Design the fixed base of a bench-top robot arm, 150 a year. Datum: bench face on the vertical axis, +y to the rear.

- Bench: M10 bolts on a 182 mm square; 8 mm pins at x = ±96.
- Reducer on top, z = 198: pilot 85, twelve M4 on a 102 circle from 15°, 3 mm dowel on it at 240°. A turret of radius 78 turns 2 mm above, and at its zero has a 3 mm gauge notch at 90°.
- Motor plate, face down at z = 171: four M4, 33.6 and 44.6 out along 225°, ±37 across. The 60 mm square motor enters from below.
- Bottom plate: 171 across, four M4 on 161, recessed.
- Rear panel at y = 130: 136 × 78, centred at z = 50, its sockets within 114 × 54, M4 at x = 0, ±62 and z = 17, 83.
- Harness clip: M4 at (-15,56,59).
- Stop pin: 12 mm, radius 94 at 135°, struck with 9 kN at z = 205.

The arm turns it with 204 N m and tilts it with 300. Coolant spray.

The base is a hollow housing with seats on three sides, so I sand-cast it in A356 round one core, heat-treat it to T6 and mill it from below, above and behind. Walls are about 5 mm with 1.2° of draft, and machined faces carry 2 mm of stock.

The column is 182 mm square. Its 30 mm corner radii leave room for the bolt heads, which sit on 12 mm of foot. A tilting 300 N m across the 257 mm bolt diagonal pulls one bolt with only 1.2 kN. The foot is 210 mm square, which leaves 5 mm of metal outside the pin holes.

A 150 mm opening in the floor lets the motor in, and two posts under the 9 mm reducer seat carry its plate. A box at the rear brings the panel out to its plane.

The stop pin sits 41 mm deep in a corner boss. In a socket of 26 mm, 9 kN would bring the pressure at the mouth to about 230 MPa, above the yield of sand-cast A356, which is about 165 MPa in T6. At 41 mm it is 9000/12 × (4/41 + 6 × 17/41²), or about 120 MPa, and that socket still needs a test. I ask the pin's designer for a length of 65 mm instead of 50, so that 24 mm still stand out to meet the blow.

CAD program (build123d, mm):

```python
"""Base."""

import math
from functools import cache
from typing import NamedTuple
from build123d import *

class Reducer(NamedTuple):
    """Strain wave unit. Heights count from the face that its case is bolted on, toward the output. A flat unit has its pilot on a neck round the output."""
    case: float
    case_ring: float
    flange: float
    output: float
    output_ring: float
    top: float
    screw: int
    thread: float
    gear: float
    hollow: float
    shaft: float
    tail: float
    neck: float = 0


WALL = 5
STOCK = 2  # on cast faces that are machined
DRAFT, POCKET_DRAFT = 1.2, 2
LEAD_IN = 0.5
PITCH = {2.5: 0.45, 3: 0.5, 4: 0.7, 5: 0.8, 6: 1, 8: 1.25, 10: 1.5}
CLEARANCE = {2.5: 2.9, 3: 3.4, 4: 4.5, 5: 5.5, 6: 6.6, 10: 11}
DOWEL, DOWEL_DEPTH, DOWEL_PLAY = 3, 4, 0.8  # one clocks each reducer's case and each output; how far it goes into either part, and the room at its end
MARK, MARK_DEPTH = 3, 1.5  # zero marks: at an axis's zero a 3 mm gauge enters the notches of both links
SIZE_25 = Reducer(case=110, case_ring=102, flange=16, output=85, output_ring=77, top=26, screw=4, thread=10, gear=63.5, hollow=29, shaft=38, tail=17)
SEAT_WALL = 9
CENTRES = 49.6
POST_END = 27
CUSHION = 1.5
CLIP_REACH = 7.5
LUG_HEIGHT = 12
TRUNK_CLIP = 15
FOOT_SIDE, FOOT_HEIGHT, FOOT_RADIUS, BOLT_SQUARE = 210, 14, 14, 182
COLUMN_SIDE, COLUMN_HEIGHT, COLUMN_RADIUS, COLUMN_EDGE = 182, 188, 30, 8
J1_SEAT, J1_MOTOR_ANGLE = 198, 225
BOX_WIDTH, BOX_HEIGHT, BOX_Y = 144, 94, 130  # connector box at the rear
FLOOR = 13
HATCH = 150
HATCH_RECESS = 172
HATCH_DEPTH = 7
PANEL_WINDOW = (114, 54, 10)
PANEL_Z = 50
BASE_DOWEL, BASE_DOWEL_X, BASE_DOWEL_DEPTH = 8, 96, 9  # H7, for two pins in the bench
STOP_RADIUS = 94
STOP_ANGLE = 135
STOP_PIN = 12
STOP_PIN_DEPTH = 41  # a 9 kN blow presses the mouth with 120 MPa; at 26 deep it would be 230, and A356-T6 yields at 165
TOWER_RADIUS = 78


def polar(radius, angle):
    return radius * math.cos(math.radians(angle)), radius * math.sin(math.radians(angle))


def ring(count, diameter, phase=0):
    return tuple(polar(diameter / 2, phase + k * 360 / count) for k in range(count))


def grid(xs, ys):
    return tuple((x, y) for x in xs for y in ys)


def shifted(spots, by):
    return tuple((x + by[0], y + by[1]) for x, y in spots)


def far(y, x=0, z=0):
    """Plane that looks toward +y; its coordinates are x and -z."""
    return Plane((x, y, z), (1, 0, 0), (0, 1, 0))


def level(z):
    return Plane.XY.offset(z)


def back(plane, offset=0):
    """The plane moved by offset and seen from its other side."""
    return Plane(plane.offset(offset).origin, plane.x_dir, -plane.z_dir)


J1_CASE = Plane((0, 0, J1_SEAT), (*polar(1, J1_MOTOR_ANGLE), 0), (0, 0, 1))
PLATE_SCREWS = grid((CENTRES - 16, CENTRES - 5), (-37, 37))
UP = Align.CENTER, Align.CENTER, Align.MIN
DOWN = Align.CENTER, Align.CENTER, Align.MAX


def case_bolts(r, phase=0):
    return ring(6 if r.neck else 12, r.case_ring, phase)


def case_dowel(r, phase=0):
    return ring(1, r.case_ring, phase + 180 / len(case_bolts(r)))


class Tapped(NamedTuple):
    plane: Plane
    spots: tuple
    size: int
    depth: float
    through: bool = False

    @property
    def drilled(self):
        return self.depth + 3.5 * PITCH[self.size]

    def cut(self):
        with Locations(self.plane), Locations(*self.spots):
            Cylinder(self.size / 2, self.depth + self.through * 2.5 * PITCH[self.size], align=DOWN, mode=Mode.SUBTRACT)
            Cylinder((self.size - PITCH[self.size]) / 2, self.drilled, align=DOWN, mode=Mode.SUBTRACT)


class Drilled(NamedTuple):
    """Plain holes. With head, the plane is the floor of a counterbore of that diameter, which reaches up by sunk."""
    plane: Plane
    spots: tuple
    d: float
    depth: float
    head: float = 0
    sunk: float = 0

    def cut(self):
        with Locations(self.plane), Locations(*self.spots):
            Cylinder(self.d / 2, self.depth, align=DOWN, mode=Mode.SUBTRACT)
            if self.head:
                Cylinder(self.head / 2, self.sunk, align=UP, mode=Mode.SUBTRACT)


class Bore(NamedTuple):
    """Round pocket. A seat is H7 and has a lead-in."""
    plane: Plane
    d: float
    depth: float
    seat: bool = False

    def cut(self):
        with Locations(self.plane):
            Cylinder(self.d / 2, self.depth, align=DOWN, mode=Mode.SUBTRACT)
            if self.seat:
                Cone(self.d / 2 - LEAD_IN, self.d / 2 + LEAD_IN, 2 * LEAD_IN, align=DOWN, mode=Mode.SUBTRACT)


class Mark(NamedTuple):
    """Zero mark: a notch along a radius of a joint's face, cut in the set-up of that face's dowel hole."""
    plane: Plane
    angle: float
    start: float
    end: float
    depth: float = MARK_DEPTH

    @property
    def spots(self):
        return polar(self.end, self.angle), polar(self.start, self.angle)

    def cut(self):
        add(prism(bar(*self.spots, MARK), self.plane, -self.depth), mode=Mode.SUBTRACT)


def dowel_hole(plane, spots, depth=DOWEL_DEPTH + DOWEL_PLAY):
    return Drilled(plane, spots, DOWEL, depth)


def machine(*features):
    for feature in features:
        feature.cut()


def face_off(plane):
    split(bisect_by=plane, keep=Keep.BOTTOM)


def case_seat(plane, r, phase=0):
    """Pilot bore, bolt ring and dowel hole for a reducer's case."""
    return Bore(plane, r.output, SEAT_WALL + 0.5, True), Tapped(plane, case_bolts(r, phase), r.screw, SEAT_WALL, True), dowel_hole(plane, case_dowel(r, phase))


def rounded(width, height, radius, x=0, y=0):
    def outline(inset=0):
        with BuildSketch() as sketch:
            with Locations((x, y)):
                RectangleRounded(width - 2 * inset, height - 2 * inset, max(radius - inset, 1))
        return sketch.face()
    return outline


def disc(radius, x=0, y=0):
    return lambda inset=0: Face(Wire.make_circle(radius - inset, Plane((x, y, 0))))


def inside(outline, by):
    return lambda inset=0: outline(by + inset)


def bar(a, b, width):
    """Round-ended bar from a to b."""
    def outline(inset=0):
        with BuildSketch() as sketch:
            SlotCenterPoint(((a[0] + b[0]) / 2, (a[1] + b[1]) / 2), b, width - 2 * inset)
        return sketch.face()
    return outline


def drafted(outline, plane, height, angle=DRAFT, edge=0, root=0):
    """The outline raised from the plane with draft, its far edge and its root rounded."""
    pull = Axis(plane.origin, plane.z_dir * height)
    with BuildPart() as solid:
        extrude(plane * outline(0), abs(height), pull.direction)
        if angle:
            draft(solid.faces().sort_by(pull)[1:-1], Plane(plane.origin, z_dir=pull.direction), angle)
        for end, radius in (-1, edge), (0, root):
            if radius:
                fillet(solid.faces().sort_by(pull)[end].edges(), radius)
    return solid.part


def prism(outline, plane, height):
    return drafted(outline, plane, height, 0)


class Clip(NamedTuple):
    """Cushioned P-clip: its screw stands at the plane's origin, and the bundle runs along the plane's y."""
    plane: Plane
    d: float

    def bundle(self, run=0):
        return tuple(self.plane.from_local_coords((-self.d / 2 - CLIP_REACH, run, self.d / 2 + CUSHION)))

    def holes(self, *studs):
        """For its own screw, and for earth studs on the same lug."""
        return Tapped(self.plane, ((0, 0), *studs), 4, 8)


BASE_CLIP = Clip(Plane((-TRUNK_CLIP / 2 - CLIP_REACH, 56, PANEL_Z + TRUNK_CLIP / 2 + CUSHION), (-1, 0, 0), (0, 0, -1)), TRUNK_CLIP)


def lug(holes, reach):
    """A boss with its stock round each hole, on a rib that goes as far as reach, to the wall."""
    return [body for spot in holes.spots
            for body in (prism(disc(6, *spot), holes.plane.offset(STOCK), -LUG_HEIGHT - STOCK - 1), prism(bar(spot, *shifted([spot], reach), WALL), holes.plane.offset(-1), 1 - LUG_HEIGHT))]


def skimmed(holes):
    return [prism(disc(7, *spot), holes.plane, 2 * STOCK) for spot in holes.spots]


def posts(plane, outlines):
    """Posts for a motor plate, standing inward from a reducer's seat, with their stock."""
    return [drafted(outline, plane.offset(-SEAT_WALL + 2), SEAT_WALL - 2 - POST_END - STOCK, POCKET_DRAFT) for outline in outlines]


PLATE_POSTS = [bar(a, b, 13) for a, b in zip(PLATE_SCREWS[:2], PLATE_SCREWS[2:])]
column_outline = rounded(COLUMN_SIDE, COLUMN_SIDE, COLUMN_RADIUS)
box_outline = rounded(BOX_WIDTH, BOX_Y + 2 * STOCK, 8, y=BOX_Y / 2 + STOCK)
STOP_SPOT = polar(STOP_RADIUS, STOP_ANGLE)
PANEL_PLANE = far(BOX_Y, z=PANEL_Z)
PANEL_SCREWS = grid((-62, 0, 62), (-33, 33))
HATCH_SCREWS = ring(4, (HATCH + HATCH_RECESS) / 2)
BASE_SEAT = case_seat(J1_CASE, SIZE_25)
BASE_PIN_HOLE = Drilled(level(COLUMN_HEIGHT), (STOP_SPOT,), STOP_PIN, STOP_PIN_DEPTH)
BASE_MARK = Mark(level(J1_SEAT), 90, TOWER_RADIUS - 8, TOWER_RADIUS + 3)
BASE_DOWEL_HOLES = Drilled(back(level(0)), ring(2, 2 * BASE_DOWEL_X), BASE_DOWEL, BASE_DOWEL_DEPTH)
BASE_BOLTS = Drilled(level(FOOT_HEIGHT - STOCK), ring(4, BOLT_SQUARE * math.sqrt(2), 45), CLEARANCE[10], FOOT_HEIGHT, 20, STOCK)
BASE_RECESS = Bore(back(level(0)), HATCH_RECESS, HATCH_DEPTH)
BASE_HATCH_HOLES = Tapped(back(level(HATCH_DEPTH)), HATCH_SCREWS, 4, FLOOR - HATCH_DEPTH, True)
BASE_POST_HOLES = Tapped(back(J1_CASE, -POST_END), PLATE_SCREWS, 4, 11)
BASE_PANEL_HOLES = Tapped(PANEL_PLANE, PANEL_SCREWS, 4, 9, True)


@cache
def base_skin():
    with BuildPart() as skin:
        add(drafted(rounded(FOOT_SIDE, FOOT_SIDE, FOOT_RADIUS), level(-STOCK), FOOT_HEIGHT + STOCK, edge=1.5))
        add(drafted(column_outline, level(0), COLUMN_HEIGHT, edge=COLUMN_EDGE))
        fillet(skin.faces().filter_by(Plane.XY).sort_by(Axis.Z)[1].inner_wires()[0].edges(), 2.2)
        add(drafted(box_outline, level(-STOCK), BOX_HEIGHT + STOCK, edge=5))
        with Locations(level(COLUMN_HEIGHT - 3)):
            Cone(TOWER_RADIUS + 6, TOWER_RADIUS - 1, J1_SEAT + STOCK - COLUMN_HEIGHT + 3, align=UP)
    return skin.part


@cache
def base_room():
    """What the core leaves hollow."""
    with BuildPart() as room:
        add(drafted(inside(column_outline, WALL + 0.3), level(FLOOR), COLUMN_HEIGHT - WALL - FLOOR, edge=4, root=3))
        add(drafted(rounded(BOX_WIDTH - 12, BOX_Y - 8, 4, y=BOX_Y / 2 - 4), level(FLOOR), BOX_HEIGHT - WALL - FLOOR, 0.5, 2.5, 2.5))
        with Locations(level(COLUMN_HEIGHT - WALL - 1)):
            Cone(TOWER_RADIUS - 1, TOWER_RADIUS - 6, J1_SEAT - SEAT_WALL - COLUMN_HEIGHT + WALL + 1, align=UP)
        add(prism(disc(HATCH / 2), level(-STOCK), FLOOR + STOCK + 1))
        add(prism(disc(SIZE_25.output / 2 - STOCK), level(COLUMN_HEIGHT), J1_SEAT + STOCK - COLUMN_HEIGHT))
        add(posts(J1_CASE, PLATE_POSTS), mode=Mode.SUBTRACT)
        add(drafted(bar(STOP_SPOT, polar(STOP_RADIUS + 6, STOP_ANGLE), 2 * STOP_PIN), level(COLUMN_HEIGHT - 2), -STOP_PIN_DEPTH - 2, POCKET_DRAFT), mode=Mode.SUBTRACT)
        add(lug(BASE_CLIP.holes(), (0, COLUMN_SIDE / 2 - BASE_CLIP.plane.origin.Y)), mode=Mode.SUBTRACT)
        add(prism(bar((0, COLUMN_SIDE / 2 - BASE_CLIP.plane.origin.Y), (0, 22), WALL), BASE_CLIP.plane.offset(-LUG_HEIGHT), PANEL_Z - BOX_HEIGHT + 2 * LUG_HEIGHT), mode=Mode.SUBTRACT)
    return room.part


@cache
def make_base():
    with BuildPart() as base:
        add(base_skin())
        add(base_room(), mode=Mode.SUBTRACT)
        for plane in level(J1_SEAT), back(level(0)), PANEL_PLANE:
            face_off(plane)
        add(prism(disc(HATCH / 2 - 3), J1_CASE.offset(-POST_END), -2 * STOCK), mode=Mode.SUBTRACT)
        add(prism(rounded(*PANEL_WINDOW), PANEL_PLANE, -10), mode=Mode.SUBTRACT)
        add(skimmed(BASE_CLIP.holes()), mode=Mode.SUBTRACT)
        machine(*BASE_SEAT, BASE_MARK, BASE_PIN_HOLE, BASE_BOLTS, BASE_DOWEL_HOLES, BASE_RECESS, BASE_HATCH_HOLES, BASE_POST_HOLES, BASE_PANEL_HOLES, BASE_CLIP.holes())
    return base.part


result = make_base()
```
